End stops for a motor-driven slide, two at each end working together, 2,000 a year. Distances are from the bearing block's face on which each one stands.

The moving carriage must touch first at 16 mm, and hard parts meet 7.3 mm later. The worst case is a full-speed run at 500 mm/s: each pair absorbs 5.9 J while the motor still pushes with 1,000 N.

Each sits on an M3 thread in the block, held by a cap screw whose head is 5.5 mm across and 3 mm high. A metal bush under that head, with a flange 1 mm thick and at most 6.8 mm across on a shank of 4.9 mm, keeps the screw tight. Around the bumper's axis there is 8.5 mm of free radius, bulging included. The block's face doesn't back the whole foot: the bearing's bore cuts under its edge, by 1.4 mm at the motor end and about 3 mm at the far end, and the lower bumper of each pair also hangs 1.5 mm below the block. Dry factory air, some grease.

The pair must stop 5.9 J plus the motor's push within 7.3 mm. I turn each bumper from TPU rod of about 95 Shore A, 14 mm in diameter and 16 mm long. Together two give an estimated 800 N/mm. They settle where ½ × 800 × x² = 5,900 + 1,000 x, which is x = 5.3 mm at 4.2 kN. That leaves 2 mm, to be confirmed by test. The estimate takes the whole foot as backed, but under the far end's lower bumper about a fifth of it isn't, so that pair will be somewhat softer: the test must use the real blocks.

Squeezed by a third, the rod swells to roughly 8.3 mm radius on average, just inside the free 8.5 mm. Its middle bulges more and may brush a neighbour, so the test must cover that too.

The screw must stay below the squashed end. A 7 mm counterbore goes down 12 mm and leaves a 4 mm seat with a 5 mm hole for the bush. The screw head then ends 8 mm above the block. The carriage comes to about 10.7 mm, somewhat nearer at the softer far end, but never nearer than 8.7 mm, where hard parts meet.

Turning needs no mould, which suits 2,000 small plain pieces.

The part in OpenSCAD (millimetres):

```openscad
// Bumper.

$fn = 96;

OVERTRAVEL = 3;
HOME_X = 121.5;
LEAD_IN = 0.5;
FIXED_X = 65;
FIXED_T = 20;
FIXED_END = FIXED_X + FIXED_T;
NUT_L = 47;
NUT_FLANGE_T = 10;
NUT_FACE = 19.5;
TAIL_FACE = NUT_FACE + NUT_FLANGE_T - NUT_L;
BUMPER_D = 14;
BUMPER_BORE = 5;
BUMPER_CBORE = 7;
BUMPER_SEAT = 4;
BUMPER_L = HOME_X - OVERTRAVEL + TAIL_FACE - FIXED_END;
eps = 0.01;

module bumper() {
    difference() {
        rotate_extrude()
            polygon([
                [0, 0],
                [BUMPER_D / 2, 0],
                [BUMPER_D / 2, BUMPER_L - LEAD_IN],
                [BUMPER_D / 2 - LEAD_IN, BUMPER_L],
                [0, BUMPER_L]
            ]);
        translate([0, 0, -eps])
            cylinder(d = BUMPER_BORE, h = BUMPER_L + 2 * eps);
        translate([0, 0, BUMPER_SEAT])
            cylinder(d = BUMPER_CBORE, h = BUMPER_L - BUMPER_SEAT + eps);
    }
}

bumper();
```
